A gear rack comes out of its housing at the end of each stroke, and a sliding cap keeps its teeth covered. The cap is a steel tube, 70 mm high, 40 wide, 2 mm wall. It slides inside a fixed tube, 80 high, 50 wide, 4 mm wall, with 8 mm corners. Both tubes end in the same plane, cut at 20 degrees to the upright, and so does the rack's tip.

Your part closes the cap's outer end. The rack pushes it out from inside by 129 mm at 12 mm/s. A tension spring draws it back until it stops on the fixed tube. The spring is 18 mm across, of 1.4 mm wire, lies along an axis 7 mm above the tubes' middle, and pulls with 4 to 23 N. It has to be hooked on from outside. Indoors; 20 a year.

One plate has three jobs here: lid, stop and spring anchor. It is laser-cut from 3 mm S235 and welded to the cap's tube.

An 80 mm tube cut at 20 degrees measures 80 / cos 20 = 85 mm along the cut. The plate is therefore 85 x 50 mm with 8 mm corners, the outline of the fixed tube's end. It overhangs the cap's tube all round and lands on the fixed one.

Neither corner between plate and tube can take the weld. The cap's tube clears the fixed one by only (72 - 70) / 2 = 1 mm, so a fillet round its outside would hold the lid off its stop, and the inside corner lies 141 mm down a tube 36 mm wide. The plate therefore has two slots, 20 x 3 mm, along each long side, from 17 to 20 mm off its upright middle line. They lie over the cap's 2 mm wall, and the plate is welded through them from its outer face.

The spring's axis crosses the slanted plate 7 / cos 20 = 7.4 mm above its middle. There a 20 mm hole is cut, with a 3 mm web left across it. The spring's end is drawn out with a wire, and its hook goes round the web, so no separate anchor is needed. At 23 N the web sees 23 x 20 / 4 = 115 N mm on 4.5 mm³, or 26 MPa.

The part in CadQuery (millimetres):

```python
"""Cap end. Lands on the sleeve's end; the spring's hook goes round the web across its hole."""

import math
import cadquery as cq

RACK_SLEEVE = (80, 50, 4, 8)
RACK_CAP = (70, 40, 2, 4)
CAP_END_T = 3
RAKE = 20
SPRING_Z = 7
SPRING_HOLE = (20, 160)
HOOK_WEB = 3
WELD_SLOT = (20, 3, 40)  # long, wide, pitch along the side; over the cap's wall, welded from the outer face

slant = math.cos(math.radians(RAKE))
web = (
    cq.Workplane("XY", origin=(0, SPRING_Z / slant, 0))
    .rect(SPRING_HOLE[0], HOOK_WEB)
    .extrude(CAP_END_T)
)
end = (
    cq.Workplane("XY")
    .rect(RACK_SLEEVE[1], round(RACK_SLEEVE[0] / slant))
    .extrude(CAP_END_T)
    .edges("|Z")
    .fillet(RACK_SLEEVE[3])
    .faces(">Z")
    .workplane(origin=(0, SPRING_Z / slant, 0))
    .hole(SPRING_HOLE[0])
    .union(web)
    .faces(">Z")
    .workplane(origin=(0, 0, 0))
    .rarray(RACK_CAP[1] - WELD_SLOT[1], WELD_SLOT[2], 2, 2)  # flush with the cap's outside
    .slot2D(WELD_SLOT[0], WELD_SLOT[1], 90)
    .cutThruAll()
)

result = end
```
